The elbow of a palletizing robot needs its main body: it holds the drive and joins it to the upper arm at a right angle.

Datum is where the drive's axis meets the arm's axis.

- **Drive end, 76 mm out:** a 122.92 mm spigot, 20 long, enters; twelve M5 screws on 132 mm, from 15° in 30° steps, reach 9 mm in. Behind it the drive is 122.5 mm thick.
- **Cap end, 78 mm the other way:** a plate of 147.6 x 3 mm lies flush; three M4 screws on 138 mm, the first toward the arm, pass it and reach 7 mm in.
- **Arm, 96 mm to the side:** a 115.92 mm spigot, 17 long, with twelve M5 radial threads 9 mm from the mouth. Heads must not stand out.

Two 4.5 mm power leads and a 3 mm bus lead pass beside the drive into the arm. The joint's peak torque is 450 N m. It is visible, and hands touch it. 300 a year.

Two crossing hollow cylinders would waste most of a billet. I cast the T in A356, in sand, round one core that is held at all three open ends. Only those ends are milled; the rest is painted.

The drum is 154 mm outside with a 5 mm wall. At the drive end it thickens to a 15.5 mm ring for the 123 mm register and its screws. 450 N m loads each of those with 450 / (12 x 0.066) = 570 N.

The branch is 128 mm outside and 116 mm inside at its register, 118 behind it. 450 N m bends it with about 8 MPa behind the register, and with 10 at the screws if their holes take a third of the section. Countersinks hide the heads, and a 6 mm blend joins branch and drum.

Beside the drive, 10.75 mm stays free for the leads. Five ribs, 4 mm high, stand only from 90° to 270°, clear of their way to the arm. Short bosses, begun beyond the branch's bore, take the cap's screws.

CAD program (CadQuery, mm):

```python
"""Medium joint housing."""

import cadquery as cq

LEAD_IN = 0.5  # chamfer of bores and spigots
SUNK = 0.3  # a countersunk head lies this far under a round face
PITCH = {3: 0.5, 4: 0.7, 5: 0.8, 6: 1, 8: 1.25, 10: 1.5, 12: 1.75, 16: 2}
CLEAR = {3: 3.4, 4: 4.5, 5: 5.5, 6: 6.6, 8: 9, 10: 11, 12: 13.5, 16: 17.5}


class Socket:
    """The register between two links: a spigot in a bore, held by a ring of countersunk radial screws."""
    d = 128
    bore = 116
    depth = 17
    screw = 5
    screws = 12
    seat = 9  # from the mouth to the screws


class Reducer:
    """Hollow strain wave unit with its crossed roller bearing; heights count from its flange's seat."""
    flange_t = 11
    pcd = 132
    screw = 5
    screw_length = 25


class Drive:
    """One size of joint. The drum's axis is z, with the output toward -z; the branch points to +x."""
    drum = 154
    wall = 5
    end = 76  # from the branch's axis to the output end
    top = 78  # and to the cap
    reach = 96  # from the drum's axis to the branch's mouth
    blend = 6
    cap_screw = 4
    ring_bore = 123  # takes the motor housing
    ring_depth = 20
    flange_t = 5  # motor housing's flange
    socket = Socket
    reducer = Reducer


HEAT_PLATE_T = 3
HEAT_PLATE_RIM = 3
RIB_T, RIB_H, RIB_ANGLES = 4, 4, (90, 150, 180, 210, 270)  # inside the drums


def tapped(places, screw, depth):
    """Blind tapped holes with their core drillings, down from the places."""
    pitch = PITCH[screw]
    core = round(screw - pitch, 1)
    thread = places.circle(screw / 2).extrude(-depth - 0.01)
    return thread.union(places.circle(core / 2).extrude(-depth - 3 * pitch))


def countersunk(x, z, screw, depth):
    """A hole for a countersunk screw, down from a face at height z."""
    r, sink = CLEAR[screw] / 2, 1.12 * screw + SUNK + 0.01
    return (cq.Workplane("XZ", origin=(x, 0, z + 0.01))
            .polyline([(0, 0), (sink, 0), (r, r - sink), (r, -depth - 0.5), (0, -depth - 0.5)]).close()
            .revolve(360, (0, 0, 0), (0, 1, 0)))


def cap_radius(j):
    return j.drum / 2 - 1.5 * j.cap_screw - 2


def housing_skin(j):
    """The outside of a joint housing."""
    drum = (cq.Workplane("XY", origin=(0, 0, -j.end)).circle(j.drum / 2).extrude(j.end + j.top)
            .rotate((0, 0, 0), (0, 0, 1), 180))
    branch = (cq.Workplane(cq.Plane((0, 0, 0), (0, 0, -1), (1, 0, 0)))
              .circle(j.socket.d / 2).extrude(j.reach))
    return drum.union(branch).edges("not(%CIRCLE or %LINE)").fillet(j.blend)


def branch_room(s, reach, beyond):
    """The hollow of a branch: its register, and a wider room behind that the cutter runs out into."""
    start, bore = reach - s.depth - 1, s.bore / 2
    return (cq.Workplane("XZ")
            .polyline([(0, 0), (0, -bore - 1), (start - 1, -bore - 1), (start, -bore),
                       (reach - LEAD_IN, -bore), (reach, -bore - LEAD_IN),
                       (reach + beyond, -bore - LEAD_IN), (reach + beyond, 0)]).close()
            .revolve(360, (0, 0, 0), (1, 0, 0)))


def housing_room(j, beyond=1):
    """The hollow of a joint housing; beyond lengthens it past the ends."""
    inner, bore, ledge = j.drum / 2 - j.wall, j.ring_bore / 2, -j.end + j.ring_depth
    boss, boss_low = 1.5 * j.cap_screw - 0.5, j.socket.bore / 2 + 2
    room = (cq.Workplane("XZ")
            .moveTo(0, -j.end - beyond)
            .lineTo(bore + LEAD_IN, -j.end - beyond)
            .lineTo(bore + LEAD_IN, -j.end)
            .lineTo(bore, -j.end + LEAD_IN)
            .lineTo(bore, ledge)
            .lineTo(inner - 3, ledge)
            .tangentArcPoint((3, 3), relative=True)
            .lineTo(inner, j.top + beyond)
            .lineTo(0, j.top + beyond)
            .close()
            .revolve(360, (0, 0, 0), (0, 1, 0))
            .rotate((0, 0, 0), (0, 0, 1), 165))

    # bosses for the cap's screws
    between = (cq.Sketch().circle(inner + 0.3)
               .parray(cap_radius(j), 0, 360, 3).circle(boss, mode="s")
               .reset().vertices().fillet(3))
    height = j.top + beyond - boss_low
    bosses = cq.Workplane("XY", origin=(0, 0, boss_low)).circle(j.drum / 2 + boss).extrude(height)
    bosses = bosses.cut(cq.Workplane("XY", origin=(0, 0, boss_low)).placeSketch(between).extrude(height))
    room = room.cut(bosses)

    # ribs
    rib = (cq.Workplane("XY", origin=(inner + 1, 0, ledge + 6))
           .slot2D(2 * min(RIB_H, inner - j.ring_bore / 2 - 2) + 2, RIB_T)
           .extrude(j.top - ledge - 12))
    for angle in RIB_ANGLES:
        room = room.cut(rib.rotate((0, 0, 0), (0, 0, 1), angle))

    return room.union(branch_room(j.socket, j.reach, beyond))


j = Drive

housing = housing_skin(j).cut(housing_room(j))

# seat of the cover plate
cover = j.top - HEAT_PLATE_T
housing = housing.cut(cq.Workplane("XY", origin=(0, 0, cover))
                      .circle(j.drum / 2 - HEAT_PLATE_RIM).extrude(HEAT_PLATE_T))

# cap
cap_spots = cq.Workplane("XY", origin=(0, 0, cover + 0.01)).polarArray(cap_radius(j), 0, 360, 3)
housing = housing.cut(tapped(cap_spots, j.cap_screw, 8.5))

# reducer
grip = j.reducer.screw_length - j.reducer.flange_t - j.flange_t
reducer_spots = (cq.Workplane(cq.Plane((0, 0, -j.end - 0.01), (1, 0, 0), (0, 0, -1)))
                 .polarArray(j.reducer.pcd / 2, 15, 360, 12))
housing = housing.cut(tapped(reducer_spots, j.reducer.screw, grip + 2 * PITCH[j.reducer.screw]))

# branch
s = j.socket
socket_hole = countersunk(j.reach - s.seat, s.d / 2, s.screw, (s.d - s.bore) / 2 + 0.5)
for i in range(s.screws):
    housing = housing.cut(socket_hole.rotate((0, 0, 0), (1, 0, 0), 360 * (i + 0.5) / s.screws))

result = housing
```
